Enamelled wire must not touch the bare steel in a motor's slots, so each of the twelve slots needs a lining; that makes 240,000 a year. A slot lies between two teeth whose flanks stand 30 degrees apart, each 2.2 mm from its tooth's centre line. From the motor's axis, the slot runs from the backs of the tooth tips at 16.5 mm to a flat floor at 24.85 mm, with 0.5 mm corner radii. Its mouth is 2 mm wide, and a winding needle of 1.6 mm passes through it. The core is 84 mm long with a 0.8 mm insulating plate of the same slot shape on each end. The supply is 48 V, and the winding runs at about 115 C.

At 48 V the danger is wire scraping on a sheet's edge during winding, rather than breakdown. A tough film 0.25 mm thick guards against that and takes little room from the copper. Polyester stands the 115 C.

The blank is cut flat on a steel-rule die and creased hot to the slot's shape, so one strip covers floor, flanks and tip backs without a joint. Its outer corners have the slot's 0.5 mm radius, so it lies against the steel.

The two lips fold 1.15 mm along the backs of the tooth tips. They cover them almost to the edge and stop just short of the mouth, so the needle keeps the full 2 mm. They also keep the film from slipping out toward the bore before the coils trap it.

It is 85.6 mm long and so reaches through both end plates. No steel edge is left bare where the wire turns out of the slot.

The part in build123d (millimetres):

```python
"""Slot liner."""

import math
from build123d import *

SLOTS, SHEETS, SHEET_T = 12, 168, 0.5
STACK_L = SHEETS * SHEET_T
TOOTH_W, TIP_BACK, SLOT_FLOOR, SLOT_MOUTH, SLOT_R = 4.4, 16.5, 24.85, 2, 0.5
LINER_T, LINER_LIP = 0.25, 1.15
INSULATOR_T = 0.8


def polar(radius, angle):
    return radius * math.cos(math.radians(angle)), radius * math.sin(math.radians(angle))


def turned(point, angle):
    c, s = polar(1, angle)
    return point[0] * c - point[1] * s, point[0] * s + point[1] * c


def rounded(points):
    """A face through corners (x, y) or (x, y, radius)."""
    with BuildSketch(mode=Mode.PRIVATE) as section:
        Polygon(*[p[:2] for p in points], align=None)
        for x, y, radius in (p for p in points if len(p) == 3):
            fillet(section.vertices().sort_by_distance((x, y, 0))[0], radius)
    return section.sketch


def slot_side(inset=0, lip=None):
    """Corners of the side of a slot that lies along x, from the mouth to the floor; inset moves them into the slot."""
    half = 180 / SLOTS
    c, s = polar(1, half)
    flank, back = TOOTH_W / 2 + inset, TIP_BACK + inset
    mouth = (back * s - SLOT_MOUTH / 2) / c if lip is None else TOOTH_W / 2 + lip
    floor = (SLOT_FLOOR - inset - flank * s) / c
    return [turned((back, mouth), -half), (*turned((back, flank), -half), SLOT_R - inset), (*turned((floor, flank), -half), SLOT_R - inset)]


def both_sides(side):
    return side + [(p[0], -p[1], *p[2:]) for p in reversed(side)]


with BuildPart() as liner:  # it reaches through both insulators
    with BuildSketch():
        add(rounded(both_sides(slot_side(0, LINER_LIP)) + both_sides(slot_side(LINER_T, LINER_LIP))[::-1]))
    extrude(amount=STACK_L + 2 * INSULATOR_T)

result = liner.part
```
